The front of a ring lamp needs a cover that spreads the light of LED pairs standing 10.2 mm apart on a 32.5 mm radius, on a board whose face is at Z = 3.2 and reaches out to radius 40, measured from the ring's centre and the housing's back. It drops into a recess between Z = 15 and 18 that is 87.6 mm across outside and 46.4 mm inside, with a tab 26.6 mm wide ending at Y = -49.3, and the housing offers four inward catches at 45° to the axes, 4.6 mm wide, reaching in to radius 42.4 with their holding faces at Z = 4.7 toward the back. It is fitted once, by a push without tools or glue, its edge is lit and in full view, and 100,000 are made a year.

Opal polycarbonate spreads the light and is tough enough for snap hooks. The face is an even 1.5 mm, so it dims the light alike everywhere, and its inside lies 13.3 mm from the board, more than the LEDs' spacing. A skirt 3 mm high stands on the recess's ledge, with 0.2 mm of play all round.

Four hooks, 5 mm wide and 1.3 mm thick, reach down outside the board. Their barbs overlap the catches by 0.7 mm. The skirt holds the hooks down to Z = 15, which leaves 10.5 mm to bend. Bending it that far strains it by 1.5 × 1.3 × 0.7 / 10.5² = 1.2%, which polycarbonate takes. A long lead-in lets one push seat the cover.

It is injection moulded, and two opposite slides free all four barbs. A gate's stub would foul the 0.2 mm gap, so the gate sits on the tab's straight end and is milled flush in one pass.

The model, in FreeCAD:

```python
"""Diffuser."""

import math

import FreeCAD as App
import Part
from FreeCAD import Vector

DRAFT, ROOT_R = 1, 0.5
RING_D, HOLE_D, DEPTH, RIM = 90, 44, 18, 1.2
TAB_W, TAB_Y, TAB_R = 29, -50.5, 3
FACE, SKIRT_H, SKIRT_PLAY = 1.5, 3, 0.2  # diffuser's section
HOOK_R, HOOK_W, HOOK_T = 42.3, 5, 1.3  # snap hooks
BARB, BARB_H, CATCH_Z, CATCH_PLAY = 0.8, 2, 4.7, 0.2
HOOKS = (45, 135, 225, 315)
LEDGE_Z = DEPTH - SKIRT_H


def head(inset, height):
    """The ring with its tab, raised from the ledge."""
    z = LEDGE_Z
    ring_r = RING_D / 2 - inset
    x = TAB_W / 2 - inset
    y = TAB_Y + inset
    r = max(TAB_R - inset, 0.5)
    join_y = -math.sqrt(ring_r**2 - x**2)  # where the tab leaves the ring
    up = Vector(0, 0, 1)
    outline = Part.Wire([
        Part.Arc(Vector(x, join_y, z), Vector(0, ring_r, z), Vector(-x, join_y, z)).toShape(),
        Part.makeLine(Vector(-x, join_y, z), Vector(-x, y + r, z)),
        Part.makeCircle(r, Vector(-x + r, y + r, z), up, 180, 270),
        Part.makeLine(Vector(-x + r, y, z), Vector(x - r, y, z)),
        Part.makeCircle(r, Vector(x - r, y + r, z), up, 270, 360),
        Part.makeLine(Vector(x, y + r, z), Vector(x, join_y, z)),
    ])
    hole = Part.makeCylinder(HOLE_D / 2 + inset, height, Vector(0, 0, z))
    return Part.Face(outline).extrude(Vector(0, 0, height)).cut(hole)


def rectangle(x, z, length, width):
    """A rectangular wire centred on (x, 0, z)."""
    dx, dy = length / 2, width / 2
    return Part.makePolygon([
        Vector(x - dx, -dy, z),
        Vector(x + dx, -dy, z),
        Vector(x + dx, dy, z),
        Vector(x - dx, dy, z),
        Vector(x - dx, -dy, z),
    ])


def hook():
    """A tapered snap hook on +x, its barb with a square catch and a long lead-in."""
    catch_z = CATCH_Z - CATCH_PLAY
    length = DEPTH - FACE - (catch_z - BARB_H)
    narrowing = 2 * length * math.tan(math.radians(DRAFT / 2))
    stem_x = HOOK_R + 0.1 - HOOK_T / 2
    stem = Part.makeLoft([
        rectangle(stem_x, DEPTH - FACE, HOOK_T, HOOK_W),
        rectangle(stem_x, DEPTH - FACE - length, HOOK_T - narrowing, HOOK_W - narrowing),
    ], True, True)
    half_w = HOOK_W / 2 - 0.2
    points = [Vector(HOOK_R + x, -half_w, catch_z - z) for x, z in
              ((-0.5, 0), (-0.5, BARB_H), (0, BARB_H), (BARB, 0.5), (BARB, 0))]
    barb = Part.Face(Part.makePolygon(points + points[:1])).extrude(Vector(0, 2 * half_w, 0))
    return stem.fuse(barb).removeSplitter()


diffuser = head(RIM + SKIRT_PLAY, SKIRT_H).cut(head(RIM + SKIRT_PLAY + FACE, SKIRT_H - FACE))
root_edges = [e for e in diffuser.Edges
              if all(abs(v.Z - (DEPTH - FACE)) < 0.1 for v in e.Vertexes)]
diffuser = diffuser.makeFillet(ROOT_R, root_edges)
hooks = [hook().rotated(Vector(0, 0, 0), Vector(0, 0, 1), angle) for angle in HOOKS]
diffuser = diffuser.multiFuse(hooks).removeSplitter()

result = diffuser
Part.show(result)
```
